A front castor of a restaurant robot has to hang beside the suspension arm that carries it, and this part joins the two. Taking the castor's swivel axis as the datum, the castor's 60 mm square plate, 2.5 thick, lies underneath with M6 screws 46 mm apart both ways. The flat underside of the arm's nose lies on top, from x 25 to x 57 and from y -30 to y 30, with M6 threads 13 deep at x 41, y ±18. Next to it the arm steps 13 mm down, at y 30 on one side of the robot and at y -30 on the other, so nothing may reach past y ±30. The castor trails by 22 mm in any direction and may bring 340 N when the neighbouring drive wheel hangs over a dip. The arm needs the castor's mounting face 6 mm below its own. Mop water reaches the part. 3,000 a year.

With both neighbours flat and 6 mm apart, a flat 6 mm plate of S235 is enough. It is laser cut to 87 × 60 mm with 3 mm corners, and zinc plated against mop water.

The worst bending comes when the castor trails away from the arm. Through the two threaded holes nearest the arm the load has a lever of 23 + 22 = 45 mm: 340 × 45 = 15.3 Nm. There 48 mm of width remain, or 288 mm³, so the stress is 53 MPa against a yield of 235.

The castor's holes are tapped M6 in the plate itself. An M6 × 8 screw through the 2.5 mm castor plate engages 5.5 mm and doesn't come out on top. The arm's two holes are 6.6 mm clearance, which lets the plate shift by 0.3 mm where its edge meets the arm's step.

The model, in build123d:

```python
"""Rocker plate. About its castor; it reaches out along +x under the arm's nose."""

from math import atan2, degrees, tan
from build123d import *

CLEAR = {3: 3.4, 4: 4.5, 5: 5.5, 6: 6.6}  # ISO 273 clearance holes
BASE_T = 6
CASTOR_X = 105
CASTOR_Y = (-188, 178)
CASTOR_HOLES = 46
ARM_X = 146
ARM_W = 32
ROCKER_PLATE_W, ROCKER_SCREWS = 60, 36


def grid(across, along, at=(0, 0)):
    """The four corners of a hole pattern."""
    return [(at[0] + i * across / 2, at[1] + k * along / 2) for i in (-1, 1) for k in (-1, 1)]


def runs(corners, inset=0, closed=True):
    """The lines and tangent arcs round corners (u, v, radius), moved inset to their left: (start, end, centre, degrees)."""
    points, turns = [Vector(c[0], c[1]) for c in corners], []
    for k, point in enumerate(points):
        come = (point - points[k - 1]).normalized() if closed or k else (points[1] - point).normalized()
        go = (points[(k + 1) % len(points)] - point).normalized() if closed or k < len(points) - 1 else come
        angle = atan2(come.cross(go).Z, come.dot(go))
        left, hand = Vector(-come.Y, come.X), 1 if angle > 0 else -1
        point += (left + Vector(-go.Y, go.X)) * (inset / (1 + come.dot(go)))
        radius = max(corners[k][2] - hand * inset, 0.4) if len(corners[k]) > 2 else 0
        reach = radius * tan(abs(angle) / 2)
        turns.append((point - come * reach, point + go * reach, point - come * reach + left * hand * radius, degrees(angle)))
    found = []
    for k, (start, end, centre, angle) in enumerate(turns):
        if (end - start).length > 1e-5:
            found.append((start, end, centre, angle))
        if (closed or k < len(turns) - 1) and ((after := turns[(k + 1) % len(turns)][0]) - end).length > 1e-5:
            found.append((end, after, None, 0))
    return found


def edge(run, place=lambda point: point):
    start, end, centre, angle = run
    if centre is None:
        return Edge.make_line(place(start), place(end))
    return Edge.make_three_point_arc(place(start), place(centre + (start - centre).rotate(Axis.Z, angle / 2)), place(end))


def outline(corners, inset=0):
    """The face inside corners (u, v, radius), which run counter-clockwise."""
    return Face(Wire([edge(run) for run in runs(corners, inset)]))


def rectangle(x0, y0, x1, y1, radius=None):
    return [(x, y, radius) if radius else (x, y) for x, y in ((x0, y0), (x1, y0), (x1, y1), (x0, y1))]


def shifted(corners, du, dv):
    return [(c[0] + du, c[1] + dv, *c[2:]) for c in corners]


def rocker_screws():
    return [(ARM_X, CASTOR_Y[0] + end * ROCKER_SCREWS / 2) for end in (-1, 1)]


with BuildPart() as plate:
    with BuildSketch():
        add(outline(rectangle(-ROCKER_PLATE_W / 2, -ROCKER_PLATE_W / 2, ARM_X + ARM_W / 2 - CASTOR_X, ROCKER_PLATE_W / 2, 3)))
        with Locations(grid(CASTOR_HOLES, CASTOR_HOLES)):
            Circle(6 / 2, mode=Mode.SUBTRACT)
        with Locations(shifted(rocker_screws(), -CASTOR_X, -CASTOR_Y[0])):
            Circle(CLEAR[6] / 2, mode=Mode.SUBTRACT)
    extrude(amount=BASE_T)

result = plate.part
```
